- Houses cell and motor in a toy ball's core, spinning at 2,600 rpm.
- Datum: core axis, z 0 at the ball's seam.
- Cell: 17 x 7 x 27 mm, 5.4 g, inner face at y 2.1, centre x -0.4, foot at z -23.3. It pulls outward with 2.2 N, and has a foam pad on its outer face.
- Motor: 8.5 mm, hot, 6.0 mm off axis at -113°, tail at z -17.6.
- Vane rotor: drops over from above, bore radius 13.4 mm, three 2 mm keys at 30, 150 and 270°, feet at z -15.2.
- Lid: 1.4 mm screws at (9.5, -5.5) and (-10.8, 0), faces at z 1.4, tips at z -2.9.
- Axle: 1.5 mm, with a flange 2.7 mm across, 1.8 mm over flats in x, from z -34.2 to -33.5.
- Board below z -34.2, with two slots for the leads, 6.0 mm in x by 1.5 mm, at y ±2.9, and screws at x ±3.2 reaching z -30.8. Cover on a 10.4 mm neck ending at z -28.8.
- Five 0.8 mm leads go down the neck.
- 300,000 a year.

Every gram here has to be lifted, so the pod is one PP moulding with 0.8 mm walls, holding cell and motor by ribs.

Three ribs back the cell and one stands at each end. Four of them stop 0.2 mm short of it, and the middle one leaves 1.0 mm for the squeezed pad, so the 2.2 N pull is shared without pinching the pouch. A 1.2 mm partition keeps the cell off the axle and the hot motor. Three more ribs cradle the motor's tail on ledges at z -17.6.

Eight slots round the foot let cooling air through. Three notches, open at the top, take the rotor's keys as it drops on.

Below the neck a bar joins the axle's bore to the two lower screw holes. A slot across its end takes the axle's flange and keeps it from turning. The leads pass on both sides of the bar.

The model, in CadQuery:

```python
"""Pod."""

from math import atan2, cos, degrees, hypot, radians, sin, sqrt, tan
import cadquery as cq

DRAFT = 1.0
BORE_DRAFT = 0.7
SCREW_L = 6.0
PILOT_D = 1.1
BOSS_D = 3.0
WALL = 0.8
AXLE_D = 1.5
AXLE_GRIP = 0.01
FLANGE_FLATS = 1.8
FLANGE_H = 0.7
MODULE = 0.3
PINION_TEETH = 10
GEAR_TEETH = 30
CENTRES = MODULE * (PINION_TEETH + GEAR_TEETH) / 2
MOTOR_ANGLE = -113  # turned away from the ball's light strip on +x, whose weight it balances
MOTOR_Z = 2.4  # low enough that its centre of mass is nearly level with the cell's
MOTOR_D = 8.5
MOTOR_L = 20.0
CELL_W = 17.0
CELL_T = 7.0
CELL_X = -0.4
CELL_Y = 2.1
CELL_PLAY = 0.2  # to the ribs round it
PAD_SQUEEZED = 1.0
HUB_Z = -15.2
KEYS = 3
KEY_AT = 30
KEY_W = 2.0
POD_R, POD_Z, POD_TOP, POD_EDGE = 13.15, -24.1, -11.5, 1.2
POD_SLOTS, POD_SLOT_IN, POD_SLOT_W, POD_SLOT_TOP = (20, 70, 110, 150, 210, 270, 300, 353), 11.3, 2.4, -20.0
LID_SCREWS = [(9.5, -5.5), (-10.8, 0)]
LID_SEAT_Z, LID_POST_Z = 3.1, 1.4
RIB_T, CRADLE_RIBS, CRADLE_TOP = 1.0, (0, 115, -115), -12.5
CELL_RIBS_X, CELL_RIBS_Y = 6.2, (4.2, 6.6)  # where the ribs meet the cell's outer face, and its two ends
PARTITION_L, PARTITION_T, PARTITION_TOP = 9.0, 1.2, 3.9
NECK_D, NECK_Z = 10.4, -28.8
TRAY_SCREWS = [(3.2, 0), (-3.2, 0)]
GATE_RIB_AT, GATE_RIB_D = (-2.0, -2.8), 1.3
BOARD_T = 0.8
BOARD_Z = -35.0
BOARD_TOP = BOARD_Z + BOARD_T


def polar(r, angle):
    return r * cos(radians(angle)), r * sin(radians(angle))


def slope(angle):
    return tan(radians(angle))


def turned(body, angle):
    """The body turned about the z axis."""
    return body.rotate((0, 0, 0), (0, 0, 1), angle)


def taper_pin(d, z0, z1, at, draft=BORE_DRAFT):
    """Bosses or cores of holes: d across at z0, narrowing toward z1."""
    far = d / 2 - abs(z1 - z0) * slope(draft)
    pin = cq.Solid.makeCone(d / 2, far, abs(z1 - z0), cq.Vector(0, 0, z0), cq.Vector(0, 0, 1 if z1 > z0 else -1))
    return cq.Workplane("XY").pushPoints(at).eachpoint(lambda loc: pin.moved(loc), True)


def drafted(outline, z0, z1, draft):
    """An outline on the XY plane made solid, full size at z0 and narrowing toward z1."""
    body = outline.extrude(abs(z1 - z0), taper=draft)
    if z1 < z0:
        body = body.mirror("XY")
    return body.translate((0, 0, z0))


def tapered_block(x0, x1, width, z0, z1, draft=DRAFT):
    """A rib along x, full size at z0 and narrowing toward z1."""
    return drafted(cq.Workplane("XY").center((x0 + x1) / 2, 0).rect(x1 - x0, width), z0, z1, draft)


def guide_rib(x0, x1, z0, z1, ledge_z=None):
    """A rib along x, with its root at z0. Its edge at x0 locates a part, which comes in over the chamfer at z1 and may stand on a ledge."""
    way, lean = (1 if z1 > z0 else -1), slope(0.5)
    at = z0 if ledge_z is None else ledge_z
    foot = [(x0, z0)] if ledge_z is None else [(x0 - 1.2 - abs(at - z0) * lean, z0), (x0 - 1.2, at), (x0, at)]
    return (
        cq.Workplane("XZ")
        .polyline([*foot, (x0 + abs(z1 - at) * lean, z1 - way), (x0 + 0.7, z1), (x1 - abs(z1 - z0) * lean, z1), (x1, z0)])
        .close()
        .extrude(RIB_T, both=True)
        .intersect(tapered_block(x0 - 3, x1 + 1, RIB_T, z0, z1, 0.5))
    )


MOTOR_AT = polar(CENTRES, MOTOR_ANGLE)
MOTOR_TAIL = MOTOR_Z - MOTOR_L
POD_FLOOR = POD_Z + WALL
CELL_BACK = CELL_Y + CELL_T


def screw_bar(z0, z1, width, draft=BORE_DRAFT):
    """The bar that joins the bosses of the two lower screws to the axle's."""
    return drafted(cq.Workplane("XY").slot2D(2 * TRAY_SCREWS[0][0] + width, width), z0, z1, draft)


def key_notches():
    notch = tapered_block(POD_R - 1.4, POD_R + 1, KEY_W + 0.35, POD_TOP + 1, HUB_Z)
    return [turned(notch, KEY_AT + k * 360 / KEYS) for k in range(KEYS)]


def pod_slots():
    """The cooling slots round the pod's foot, with round ends."""
    r, lean = POD_SLOT_W / 2, (POD_SLOT_TOP - POD_Z) * slope(DRAFT)
    slot = (
        cq.Workplane("YZ", origin=(POD_SLOT_IN, 0, 0))
        .moveTo(lean - r, POD_SLOT_TOP - r + 0.1)
        .lineTo(-r, POD_Z - 1)
        .lineTo(r, POD_Z - 1)
        .lineTo(r - lean, POD_SLOT_TOP - r + 0.1)
        .threePointArc((0, POD_SLOT_TOP), (lean - r, POD_SLOT_TOP - r + 0.1))
        .close()
        .extrude(POD_R + 1 - POD_SLOT_IN)
    )
    return [turned(slot, angle) for angle in POD_SLOTS]


def pod_ribs():
    """The cradle of the motor's tail, and the ribs that keep the cell from moving out or along as the core spins."""
    def to_wall(offset):
        return sqrt((POD_R - WALL / 2) ** 2 - (abs(offset) + RIB_T / 2) ** 2) + 0.2

    root, top, can = POD_FLOOR - 0.1, POD_TOP - 0.5, MOTOR_D / 2
    ribs = []
    for turn in CRADLE_RIBS:
        rib = guide_rib(can, can + 1.8 if turn else to_wall(0) - CENTRES, root, CRADLE_TOP, MOTOR_TAIL)
        ribs.append(turned(rib, MOTOR_ANGLE + turn).translate((*MOTOR_AT, 0)))
    backs = [(CELL_X - CELL_RIBS_X, CELL_PLAY), (CELL_X, PAD_SQUEEZED), (CELL_X + CELL_RIBS_X, CELL_PLAY)]
    for x, gap in backs:
        ribs.append(turned(guide_rib(CELL_BACK + gap, to_wall(x), root, top), 90).translate((x, 0, 0)))
    for side, y in zip((-1, 1), CELL_RIBS_Y):
        rib = guide_rib(CELL_W / 2 + CELL_PLAY + side * CELL_X, to_wall(y), root, top)
        ribs.append(turned(rib, 90 - 90 * side).translate((0, y, 0)))
    return ribs


def flange_slot():
    return tapered_block(-FLANGE_FLATS / 2 - 0.02, FLANGE_FLATS / 2 + 0.02, BOSS_D + 1, BOARD_TOP - 0.2, BOARD_TOP + FLANGE_H)


lean, neck = (POD_TOP - POD_Z) * slope(BORE_DRAFT), NECK_D / 2
part = (
    cq.Workplane("XZ")
    .polyline([
        (neck - WALL, NECK_Z), (neck, NECK_Z), (neck + 0.05, POD_Z), (POD_R - POD_EDGE, POD_Z), (POD_R, POD_Z + POD_EDGE),
        (POD_R + lean, POD_TOP - 0.3), (POD_R + lean - 0.2, POD_TOP), (POD_R + lean - WALL, POD_TOP),
        (POD_R - WALL, POD_FLOOR + 0.7), (POD_R - WALL - 0.7, POD_FLOOR), (neck - WALL + 0.05, POD_FLOOR),
    ])
    .close()
    .revolve(360, (0, 0, 0), (0, 1, 0))
)
for end in (NECK_Z + 1.5, BOARD_TOP):
    part = part.union(screw_bar(NECK_Z, end, BOSS_D + 0.15))

# The gate's rib ends over a slot of the board, so that its stub bears on nothing.
gate_rib = cq.Workplane("XY").center(GATE_RIB_AT[0], GATE_RIB_AT[1] + 1).slot2D(2 + GATE_RIB_D, GATE_RIB_D, 90)
part = part.union(drafted(gate_rib, NECK_Z, BOARD_TOP, BORE_DRAFT))

part = part.union(taper_pin(BOSS_D + 0.1, POD_FLOOR - 0.3, LID_POST_Z, LID_SCREWS, draft=0.5))
for x, y in LID_SCREWS:
    rib = tapered_block(hypot(x, y), POD_R - 0.3, BOSS_D - 0.6, POD_FLOOR, POD_TOP - 0.5, 0.5)
    part = part.union(turned(rib, degrees(atan2(y, x))))
for rib in pod_ribs():
    part = part.union(rib)

# The partition keeps the cell's pouch off the axle and the hot motor. Its foot stands in the neck.
for block in (
    tapered_block(0.6 - neck, neck - 0.6, PARTITION_T + 0.1, NECK_Z, POD_FLOOR - 0.1, 0.5),
    tapered_block(-PARTITION_L / 2, PARTITION_L / 2, PARTITION_T, POD_FLOOR - 0.1, PARTITION_TOP, 0.5),
):
    part = part.union(block.translate((0, CELL_Y - PARTITION_T / 2 - 0.05, 0)))

axle_bore = cq.Workplane("XY", origin=(0, 0, BOARD_TOP - 1)).circle((AXLE_D - AXLE_GRIP) / 2).extrude(POD_Z - BOARD_TOP + 1)
tray_pilots = taper_pin(PILOT_D + 0.08, BOARD_TOP - 0.1, BOARD_TOP + 4.3, TRAY_SCREWS)
lid_pilots = taper_pin(PILOT_D + 0.08, LID_POST_Z + 0.1, LID_SEAT_Z - SCREW_L - 0.7, LID_SCREWS)
for tool in (axle_bore, tray_pilots, lid_pilots, flange_slot(), *key_notches(), *pod_slots()):
    part = part.cut(tool)

result = part
```
